- This is the hand end of a folding crank. Stowed straight, it lies in a hole in a breaker's front beam. Unfolded, it is the crank's handle.
- Datum: the beam's front face round the hole. This is a boss in a pocket 42 mm wide and 32 mm high, and the beam round the pocket stands 5 mm further forward. The hole is 14.3 mm there, and a 14.4 mm hole in sheet follows 36 to 39 mm behind.
- It must stop on the front face and be easy to pull out with two fingers.
- Crank arm: 5 mm thick, 12.8 mm wide with a round end, 4.2 mm hole. Its joint axis is 53 mm behind the face, on a spring pin 4 x 12.
- The arm folds either way and must stop at a right angle.
- Load: 71 N from the hand, across the arm's flat.
- Handled often, and always in view. 3,000 a year.

Everything here is round except the joint, so the grip is turned from bar, slotted and cross drilled.

The body is 14 mm in diameter to pass both holes. In front an 18 mm head stops on the beam and stands out 10 mm, the last 5 mm of it in front of the pocket. A groove 13 mm in diameter and 3 mm wide gives the fingertips a hold.

Both ends are chamfered. Left sharp, the other edges of the head, the groove and the slot would cut the hand: the slot's sides meet the body at only 68°. The edges of the head and the groove are therefore rounded by 0.5 mm in the lathe. This leaves the head a seat 17 mm across, round the 14.3 mm hole. The slot's edges are bevelled at 45° with a plain chamfer cutter, by 0.5 mm and by up to 1 mm at the floor, which leaves no corner there under 100°.

The joint is a 5.2 mm slot, 0.2 mm wider than the arm, with a 4 mm hole that grips the pin. The slot's floor is 6.5 mm from the pin and the arm's edge 6.4 mm. The round end therefore swings freely, and the straight edge lands on the floor at a right angle, so no separate stop is needed. The bevels leave the floor flat for 6 mm to either side of the pin, for the arm to land on.

The slot leaves cheeks 4.4 mm thick, and the hand's force tries to spread them. Hence hardened 42CrMo4. Chromium suits a part that is handled and seen.

CAD program (CadQuery, mm):

```python
"""Crank grip. The beam's front face is at y = -11, and +y points into the beam."""

import cadquery as cq

CRANK_D = 14
CRANK_PIN_YS = (42, 112)
FORK_W = 5.2
FORK_FLOOR = 6.5
BEAM_Y = -7
LEAD = 0.8
EDGE = 0.5  # rounds and bevels for the hand
FORK_FLAT = 12  # of the slot's floor and sides, between the bevels


def crank_fork(body, y, way):
    """The slot and pin hole of a folding joint; the slot's floor stops the fold at a right angle."""
    floor, half, flat, far = y - way * FORK_FLOOR, FORK_W / 2, FORK_FLAT / 2, CRANK_D
    spread = far - flat  # floor and sides run out at 45 degrees, which bevels their edges
    slot = (
        cq.Workplane("XY", origin=(0, 0, -far))
        .polyline([
            (-far, floor - way * spread),
            (-flat, floor),
            (flat, floor),
            (far, floor - way * spread),
            (far, y + way * far),
            (-far, y + way * far),
        ])
        .close()
        .extrude(2 * far)
    )
    sides = (
        cq.Workplane("XZ", origin=(0, y + 2 * far, 0))
        .polyline([
            (-far, half + spread),
            (-flat, half),
            (flat, half),
            (far, half + spread),
            (far, -half - spread),
            (flat, -half),
            (-flat, -half),
            (-far, -half - spread),
        ])
        .close()
        .extrude(4 * far)
    )
    pin = cq.Workplane("XY").center(0, y).circle(4 / 2).extrude(CRANK_D, both=True)
    return body.cut(slot.intersect(sides)).cut(pin)


end = CRANK_PIN_YS[0] + 6
grip = (
    cq.Workplane("XY")
    .polyline([
        (0, -21),
        (18 / 2 - LEAD, -21),
        (18 / 2, -21 + LEAD),
        (18 / 2, -18),
        (13 / 2, -18),
        (13 / 2, -15),
        (18 / 2, -15),
        (18 / 2, BEAM_Y - 4),
        (CRANK_D / 2, BEAM_Y - 4),
        (CRANK_D / 2, end - LEAD),
        (CRANK_D / 2 - LEAD, end),
        (0, end),
    ])
    .close()
    .revolve(360, (0, 0, 0), (0, 1, 0))
)
grip = grip.edges(cq.selectors.RadiusNthSelector(-1)).fillet(EDGE)  # the head's edges, and so the groove's
grip = crank_fork(grip, CRANK_PIN_YS[0], 1)

# A V across the end bevels the slot's edges there
root = end - EDGE - FORK_W / 2
mouth = (
    cq.Workplane("YZ", origin=(-CRANK_D, 0, 0))
    .polyline([(root, 0), (root + CRANK_D, CRANK_D), (root + CRANK_D, -CRANK_D)])
    .close()
    .extrude(2 * CRANK_D)
)
grip = grip.cut(mouth)

result = grip
```
